Inside a robot's mast, a bracket has to hold a laser scanner out in front of two upright legs.

Datum: the middle between the legs, at their front edge; y is forward, z = 0 the level on which a plastic tunnel rests. The legs' inner faces are 170 apart, with M5 clearance holes at y −70 and −20, z −21. The tunnel is screwed down with M4 at x ±66, y −70. Cables drop past behind y −109.

The scanner weighs 0.9 kg, its axis at y 108. Its round foot, 80 across, has its underside at z 0. Its own mount ends in an upright flange, 50 wide, whose rear face is at y 78, with M5 threads at x ±13, z −41. These screws must be reachable from behind. The scanner's height is set by a moulded cover that scatters by 2 mm either way; it rests there on a foam gasket, 3 thick and pressed to 2. Allow 3 g. Dry, 100 a year.

The bracket is a channel turned upside down, laser-cut and bent from 3 mm 5052 and anodised. Its top carries the tunnel. Its two sides, 33 deep, fit between the legs and hold four M5 clinch nuts; two M4 ones sit in the top. The channel starts at y −88, so the cables pass behind it.

In front, a tongue 100 wide leaves the top and bends down at y 78 to meet the scanner's mount. Screws go in from behind, under the channel. Their holes are upright slots, 10 × 5.5, which give M5 screws 2.5 mm either way, for the scanner to settle where the cover wants it before it is clamped.

To settle downward too, it needs a window in the sheet. Its foot reaches back to y 68, over the channel's top and the tongue's bend. On a closed sheet it stays 2 mm too high over a cover that is 2 mm low, and the gasket, 3 thick, faces a gap of 4 and lets rain in. So the sheet is open under the foot, from y 66 across the bend and down to z −8. The window is 54 wide; the foot is 53 wide where it crosses the tongue's front face.

At 3 g the scanner weighs 27 N. It hangs 38 mm ahead of the tongue's root: about 1 N m. Beside the window, 46 mm of the tongue's width are left to carry it: 46 × 3²/6 = 69 mm³, or 15 MPa. A tongue 70 wide keeps only 16 mm, or 24 mm³, and sees over 40 MPa.

CAD program (FreeCAD, mm):

```python
"""Scanner shelf. The brief's datum lies at y = -30, z = 700 here."""

import math
import FreeCAD as App
import Part
from FreeCAD import Vector

CLEAR = {2: 2.4, 3: 3.4, 4: 4.5, 5: 5.5, 6: 6.6, 8: 9}  # clearance holes, ISO 273
CLINCH = {3: (4.2, 6.3, 1.5), 4: (5.4, 7.9, 2), 5: (6.4, 8.7, 2)}  # clinch nuts: shank, body, height


def grid(us, vs):
    return [(u, v) for u in us for v in vs]


def both(u):
    return (-u, u)


FRAME_T = 3
MAST_WALL = 3
NOSE_Z = 706
LEG_X = 88
SHELF_SCREWS, SHELF_LOW = grid((-100, -50), (679,)), 667
SHELF_Z = NOSE_Z - MAST_WALL - 3
TUNNEL_SCREWS = grid(both(66), (-100,))
SCANNER_Y = 78
MOUNT_Y, MOUNT_X, MOUNT_LOW, MOUNT_SCREWS = SCANNER_Y - 30, 25, 648, grid(both(13), (659,))
WINDOW_X, WINDOW_Y, WINDOW_LOW = 27, SCANNER_Y - 42, SHELF_Z - 8  # clear of the scanner's foot, 80 across


def outline(points):
    """A closed face through (x, y, z) or (x, y, z, corner radius), with right angles at the rounded corners."""
    corners = [Vector(*p[:3]) for p in points]
    bends = []
    for k, corner in enumerate(corners):
        radius = points[k][3] if len(points[k]) > 3 else 0
        back = (corners[k - 1] - corner).normalize()
        ahead = (corners[(k + 1) % len(corners)] - corner).normalize()
        middle = corner + (back + ahead) * (radius * (1 - math.sqrt(0.5)))
        bends.append((radius, corner + back * radius, middle, corner + ahead * radius))
    edges = []
    for k, (radius, start, middle, end) in enumerate(bends):
        edges.append(Part.LineSegment(bends[k - 1][3], start).toShape())
        if radius:
            edges.append(Part.Arc(start, middle, end).toShape())
    return Part.Face(Part.Wire(edges))


def slot(length, width, x, y, z):
    """An upright slot's face, normal to y."""
    r, h = width / 2, (length - width) / 2
    a, b = Vector(x + r, y, z + h), Vector(x - r, y, z + h)
    c, d = Vector(x - r, y, z - h), Vector(x + r, y, z - h)
    return Part.Face(Part.Wire([
        Part.Arc(a, Vector(x, y, z + h + r), b).toShape(),
        Part.LineSegment(b, c).toShape(),
        Part.Arc(c, Vector(x, y, z - h - r), d).toShape(),
        Part.LineSegment(d, a).toShape(),
    ]))


half = LEG_X - FRAME_T
front = -118
bend = 4  # inner radius
under = SHELF_Z - FRAME_T

shelf = outline([
    (half, front, SHELF_LOW),
    (half, front, SHELF_Z, bend + FRAME_T),
    (-half, front, SHELF_Z, bend + FRAME_T),
    (-half, front, SHELF_LOW),
    (-half + FRAME_T, front, SHELF_LOW),
    (-half + FRAME_T, front, under, bend),
    (half - FRAME_T, front, under, bend),
    (half - FRAME_T, front, SHELF_LOW),
]).extrude(Vector(0, MOUNT_Y - 8 - front, 0))

side = MOUNT_X + 25
mount = outline([
    (-side, MOUNT_Y, MOUNT_LOW),
    (-side, MOUNT_Y, SHELF_Z, bend + FRAME_T),
    (-side, 0, SHELF_Z),
    (-side, 0, under),
    (-side, MOUNT_Y - FRAME_T, under, bend),
    (-side, MOUNT_Y - FRAME_T, MOUNT_LOW),
]).extrude(Vector(2 * side, 0, 0))

window = outline([
    (-WINDOW_X, WINDOW_Y, WINDOW_LOW, 3),
    (WINDOW_X, WINDOW_Y, WINDOW_LOW, 3),
    (WINDOW_X, MOUNT_Y + 1, WINDOW_LOW),
    (-WINDOW_X, MOUNT_Y + 1, WINDOW_LOW),
]).extrude(Vector(0, 0, SHELF_Z + 1 - WINDOW_LOW))  # the foot sinks into it over a low cover

cuts = [window]
for y, z in SHELF_SCREWS:
    cuts.append(Part.makeCylinder(CLINCH[5][0] / 2, 2 * half, Vector(-half, y, z), Vector(1, 0, 0)))
for x, y in TUNNEL_SCREWS:
    cuts.append(Part.makeCylinder(CLINCH[4][0] / 2, FRAME_T, Vector(x, y, under)))
for x, z in MOUNT_SCREWS:  # play for the scanner's height
    cuts.append(slot(10, CLEAR[5], x, MOUNT_Y - FRAME_T, z).extrude(Vector(0, FRAME_T, 0)))

result = shelf.fuse(mount).removeSplitter().cut(cuts).removeSplitter()
Part.show(result)
```
